- A straight tube in the click-together shell frame of a tabletop robot, which also offers a place to fix accessories.
- Datum: one end face, x along the tube. The next piece begins at x 33.
- Neighbours at both ends: 16 mm round bodies with a 12 mm spigot, 9 mm long. Each spigot has 0.5 mm barbs ending 7 mm from its root, and keys 1 mm wide and 0.6 mm high.
- Neighbours must be able to go in turned by steps of 30°. In some places the two neighbours of a tube are 5.8° off a step to each other, and each socket takes up half of that, 2.9°.
- Accessories: a foot 6.4 mm long and 6 mm wide sits at mid-length, 5.2 mm from the axis, and is held by one 2 mm screw that goes up to 7.2 mm deeper. It should be possible to clip things on from other sides too.
- Players lift the robot by the frame, with up to 8 N on a joint.
- 140 a year.

Two spigots take 18 of the 33 mm, which leaves 15 mm in the middle for fixing things. Three notches at 120° use 13 mm of that. Each has a flat 6.6 mm long, 5.2 mm from the axis, and ramps out to the 16 mm surface. The foot fits the flat with 0.2 mm to spare, and the waist can be clipped from three sides.

Each socket has a 12.2 mm bore and a wider ring at its far end for the barbs. Twelve keyways give the 30° steps. At 1.6 mm wide they would let a key turn only 2.6° off a step, not the 2.9° needed, and its corner would bind by 0.04 mm. So they are 1.9 mm wide (`KEY_PLAY` 0.45), which allows 3.9° and leaves the corner 0.1 mm of play at 2.9°.

Between the sockets the tube is hollow, and the hollow follows the notches at a wall of 0.9 mm. A screw would find little to hold in that, so a bar 4 mm wide crosses the hollow under one notch, with a 1.6 mm pilot hole 8 mm deep.

It is printed upright in ABS, which keeps both sockets round.

The part in CadQuery (millimetres):

```python
"""Notched straight. Three notches leave a waist for things to clip on."""

import cadquery as cq

SLIP = 0.2  # on the diameter of a joint that slides together
LEAD = 0.4  # lead-in and edge chamfer
WALL = 0.9
SCREW_D = 2
SCREW_PILOT = 1.6
THROUGH_SCREW = 20
TUBE_R = 8
STRAIGHT = 33
WAIST_R = 5.2
WAIST_FLAT = 6.6
WAIST_RAMP = 3.2
SPIGOT_D = 12
SPIGOT_L = 9
SOCKET_L = 9.4
TUBE_HOLLOW_R = TUBE_R - WALL
SOCKET_RING = 8  # where the ring for the barbs opens into a tube's hollow
BARB_L = 2
KEY_W, KEY_H, KEY_PLAY, SOCKET_GROOVES = 1, 0.6, 0.45, 12  # the play lets a key stand 2.9 degrees off a step
HOLDER_T = 5
FOOT_TOP = 13


def across(y):
    """The side view of the tube at y; it extrudes toward -y."""
    return cq.Workplane("XZ", origin=(0, y, 0))


def grooved_bore():
    """The section of a socket: its grooves take the spigot's keys in steps of 30 degrees."""
    return (
        cq.Sketch()
        .circle((SPIGOT_D + SLIP) / 2)
        .parray(SPIGOT_D / 2, 0, 360, SOCKET_GROOVES)
        .rect(2 * KEY_H + SLIP, KEY_W + 2 * KEY_PLAY)
        .reset()
        .clean()
    )


def socket(section):
    """The room for a spigot, from x = 0 along +x; the barbs catch in the ring at its far end."""
    r, hold = (SPIGOT_D + SLIP) / 2, SPIGOT_L - BARB_L - SLIP
    ring = SPIGOT_D / 2 + KEY_H + SLIP
    bore = (
        cq.Workplane("XY")
        .polyline([
            (0, 0), (SOCKET_L, 0), (SOCKET_L, ring - 0.9), (SOCKET_L - 1.2, ring),
            (hold + 0.05, ring), (hold - 0.25, r - 0.1), (LEAD + 0.2, r - 0.1), (0, r + LEAD),
        ])
        .close()
        .revolve(360, (0, 0, 0), (1, 0, 0))
    )
    return cq.Workplane("YZ").placeSketch(section).extrude(hold).union(bore)


def socket_tube(length):
    """A tube along +x with a socket in each end."""
    room = socket(grooved_bore())
    return (
        cq.Workplane("YZ")
        .circle(TUBE_R)
        .extrude(length)
        .edges("%CIRCLE")
        .chamfer(LEAD)
        .cut(room)
        .cut(room.rotate((0, 0, 0), (0, 0, 1), 180).translate((length, 0, 0)))
    )


def tube_hollow(first, last):
    """The room in a tube along x, from the ring of a socket on."""
    ring = SPIGOT_D / 2 + KEY_H + SLIP
    return (
        cq.Workplane("XY")
        .polyline([
            (first, 0), (last, 0), (last, ring), (last - LEAD, TUBE_HOLLOW_R),
            (first + LEAD, TUBE_HOLLOW_R), (first, ring),
        ])
        .close()
        .revolve(360, (0, 0, 0), (1, 0, 0))
    )


def waist_notches(wall=0):
    """What three notches take from a straight; with a wall, what stays clear of its hollow."""
    middle, flat, floor = STRAIGHT / 2, WAIST_FLAT / 2 + wall / 2, WAIST_R - wall
    rim, reach = TUBE_R + 0.1 - wall, flat + WAIST_RAMP
    notch = (
        across(0)
        .polyline([(middle - flat, floor), (middle + flat, floor), (middle + reach, rim), (middle - reach, rim)])
        .close()
        .extrude(TUBE_R, both=True)
    )
    notches = notch
    for turn in (120, 240):
        notches = notches.union(notch.rotate((0, 0, 0), (1, 0, 0), turn))
    return notches


# a bar across the hollow takes the screw of a holder's foot
bar = (
    across(SCREW_D)
    .polyline([
        (-SCREW_D, TUBE_R), (-SCREW_D, -WAIST_R / 2), (-TUBE_R + SCREW_D, -TUBE_R),
        (SCREW_D, -TUBE_R), (SCREW_D, TUBE_R),
    ])
    .close()
    .extrude(2 * SCREW_D)
    .translate((STRAIGHT / 2, 0, 0))
)
room = tube_hollow(SOCKET_RING, STRAIGHT - SOCKET_RING).cut(waist_notches(WALL)).cut(bar)
pilot = (
    cq.Workplane("XY", origin=(STRAIGHT / 2, 0, WAIST_R))
    .circle(SCREW_PILOT / 2)
    .extrude(-(THROUGH_SCREW - HOLDER_T - FOOT_TOP + WAIST_R + 0.8))
)
straight = socket_tube(STRAIGHT).cut(waist_notches()).cut(room).cut(pilot)

result = straight
```
